Between a robot arm's forearm joint and its wrist casting we need a straight, hollow link with cables inside.

Both neighbours are 102 mm across and end in a shoulder with a spigot 26 mm long: 94.9 mm across at the joint, 94.95 at the wrist. The shoulders stand 337.6 mm apart. Measured from the joint's shoulder, that spigot has two opposite 4 mm pin holes at 20 mm. Measured from the wrist's shoulder, the other has ten M4 threads at 9 mm, evenly spaced, and one 4 mm pin hole, open to the inside, midway between two of them, in line with a pin at the far end.

The link sees up to 200 Nm in bending and 70 Nm in torsion. The wrist must come off for service, and its screws may not stand proud. 100 a year.

A straight link with round ends is a length of drawn tube: 6061-T6, 102 mm outside, 4 mm wall, flush with both neighbours. Only its ends need work, so it is faced to 337.6 mm and bored on the lathe, drilled, then painted on its outside only.

Drawn tube is not round enough for a fit. Each end is bored from 94 to 95 H8, 27 mm deep, so the 26 mm spigots never touch bottom and the shoulders seat. The wall left there is 3.5 mm. Bending stress there is 200,000 / 25,800 = 8 MPa, and about 10 between the screw holes, so stiffness and handling set the wall, not strength.

At the joint the spigot is bonded and two 4 mm pins cross it. At the wrist ten countersunk M4 holes let it come off, once its pin is driven 4 mm inward, clear of the tube. That single pin could carry all the torsion: 70 / 0.049 = 1,430 N on 4 × 3.5 mm is 102 MPa.

The screw heads are flat and the tube is round, so a countersink of the head's own 8.96 mm leaves their edges 4.48² / 102 = 0.2 mm proud. The countersinks therefore go 0.2 mm deeper and are 9.4 mm across, which brings the edges flush. They meet the 4.5 mm holes (9.36 − 4.5) / 2 = 2.4 mm down, within the 3.5 mm wall.

The model, in CadQuery:

```python
"""Forearm tube. Faced and bored at both ends, for the spigots of the joint and the wrist.
It lies along X, and x = 0 is the wrist's cross axis: the wrist's shoulder is at x = -62, the joint's at x = -399.6."""

import cadquery as cq

CLEAR = {3: 3.4, 4: 4.5, 5: 5.5, 6: 6.6, 8: 9, 10: 11, 12: 13.5}
SUNK_HEAD = 2.24  # times the thread, ISO 10642
LEAD_IN = 0.5
FOAM_SET = 1.4
SLIDE_T = 1
FORE_L = 575
J4_SEAM = 155
SEAM, RED_H = FOAM_SET + SLIDE_T, 18
FORE_D, FORE_WALL, FORE_LAP, WRIST_NECK = 102, 4, 26, 62
FORE_BORE = 95
FORE_BORE_L = FORE_LAP + 1
FORE_PIN = 4
FORE_SCREWS = 10
FORE_SUNK = 0.2  # the edges of a flat head would stand so far proud of the round tube


def countersunk(size, depth, place, sunk=0):
    """A hole for a flat head that lies sunk below the place."""
    over = 1  # the cone goes on outside the tube, for a flat top that only touches the round may not cut
    mouth = SUNK_HEAD * size / 2 + sunk + over
    hole = CLEAR[size] / 2
    return (
        cq.Workplane("XZ", origin=place)
        .polyline([(0, -depth), (hole, -depth), (hole, over - (mouth - hole)), (mouth, over), (0, over)])
        .close()
        .revolve(360, (0, 0), (0, 1))
    )


FORE_ENDS = (J4_SEAM + SEAM + RED_H - FORE_L, -WRIST_NECK)

start, end = FORE_ENDS
wrist_x = end - 9
joint_x = start + FORE_LAP - 6

result = cq.Workplane("YZ", origin=(start, 0, 0)).circle(FORE_D / 2).circle(FORE_D / 2 - FORE_WALL).extrude(end - start)

# The bores, each with its lead-in
for x, inward in ((start, 1), (end, -1)):
    bore = (
        cq.Workplane("XY", origin=(x, 0, 0))
        .polyline([
            (0, 0),
            (0, FORE_BORE / 2 + LEAD_IN),
            (inward * LEAD_IN, FORE_BORE / 2),
            (inward * FORE_BORE_L, FORE_BORE / 2),
            (inward * FORE_BORE_L, 0),
        ])
        .close()
        .revolve(360, (0, 0), (1, 0))
    )
    result = result.cut(bore)

# The radial screws between forearm tube and wrist
screw = countersunk(4, FORE_WALL + 1, (wrist_x, 0, FORE_D / 2), FORE_SUNK)
for k in range(FORE_SCREWS):
    result = result.cut(screw.rotate((0, 0, 0), (1, 0, 0), 18 + 360 * k / FORE_SCREWS))

# The cross pin that clocks the wrist, between two of those screws
wrist_pin = cq.Workplane("XY").center(wrist_x, 0).circle(FORE_PIN / 2).extrude(FORE_D)

# The two cross pins between the joint's spigot and the tube
fore_pins = cq.Workplane("XY").center(joint_x, 0).circle(FORE_PIN / 2).extrude(FORE_D, both=True)

result = result.cut(wrist_pin).cut(fore_pins)
```
